- Carries one levelling foot beside a welding positioner's base beam. Eight per machine, 1,600 a year.
- Datum: the foot's upright axis. The foot has an M16 stud and a 58 mm pad.
- The beam is a 100 mm square tube with 12 mm corners. Its near side is 46 mm from the axis, so its flat underside runs from 58 to 134 mm. It lies 66 mm above the floor.
- An 8 mm lock nut goes under the plate. The foot's key hexagon ends 28 mm above the floor, and the base must still be able to go down by 8 mm.
- Worst foot load: 8.1 kN upward.
- Welded to the beam, painted, on a workshop floor.

The plate is a short cantilever, 58 mm from the stud to where the tube's flat begins. At 140 mm wide and 20 mm thick it sees 8,100 × 58 / (140 × 20²/6) = 50 MPa, which S235 carries easily.

Thickness is limited from below. 66 − 20 − 8 − 28 leaves 10 mm for lowering the base, against the 8 mm asked. The same 20 mm gives the M16 thread 1.25 diameters, so no nut or boss has to be welded on.

The plate reaches 132 mm inward and stops just inside the end of the tube's flat, where its weld still has a face to sit on. Outward it reaches 40 mm and covers the foot's pad. The two outer corners are cut by 10 mm.

It is plasma-cut, and the one hole is then drilled and tapped.

The part in build123d (millimetres):

```python
"""Foot plate."""

from build123d import *

FOOT_PLATE_WIDTH = 140
FOOT_PLATE_T = 20
FOOT_PLATE_OUT, FOOT_PLATE_IN, FOOT_PLATE_CORNER = 40, 132, 10


def outline(points, plane=Plane.XY):
    """A polygon; a third number rounds that corner."""
    area = sum(a[0] * b[1] - a[1] * b[0] for a, b in zip(points, [*points[1:], points[0]]))
    with BuildSketch(plane) as sketch:
        Polygon(*[p[:2] for p in points][:: 1 if area > 0 else -1], align=None)
        for x, y, *radius in points:
            if radius:
                fillet(sketch.vertices().sort_by_distance((x, y, 0))[0], radius[0])
    return sketch.sketch


def drill(points, d, start, end, plane=Plane.XY):
    with Locations(*[plane * Pos(x, y, (start + end) / 2) for x, y in points]):
        Cylinder(d / 2, abs(end - start), mode=Mode.SUBTRACT)


FOOT_PLATE = [(-FOOT_PLATE_WIDTH / 2, FOOT_PLATE_IN), (-FOOT_PLATE_WIDTH / 2, FOOT_PLATE_CORNER - FOOT_PLATE_OUT), (FOOT_PLATE_CORNER - FOOT_PLATE_WIDTH / 2, -FOOT_PLATE_OUT),
              (FOOT_PLATE_WIDTH / 2 - FOOT_PLATE_CORNER, -FOOT_PLATE_OUT), (FOOT_PLATE_WIDTH / 2, FOOT_PLATE_CORNER - FOOT_PLATE_OUT), (FOOT_PLATE_WIDTH / 2, FOOT_PLATE_IN)]

with BuildPart() as plate:
    extrude(outline(FOOT_PLATE), FOOT_PLATE_T)
    drill([(0, 0)], 16, 0, FOOT_PLATE_T)

result = plate.part
```
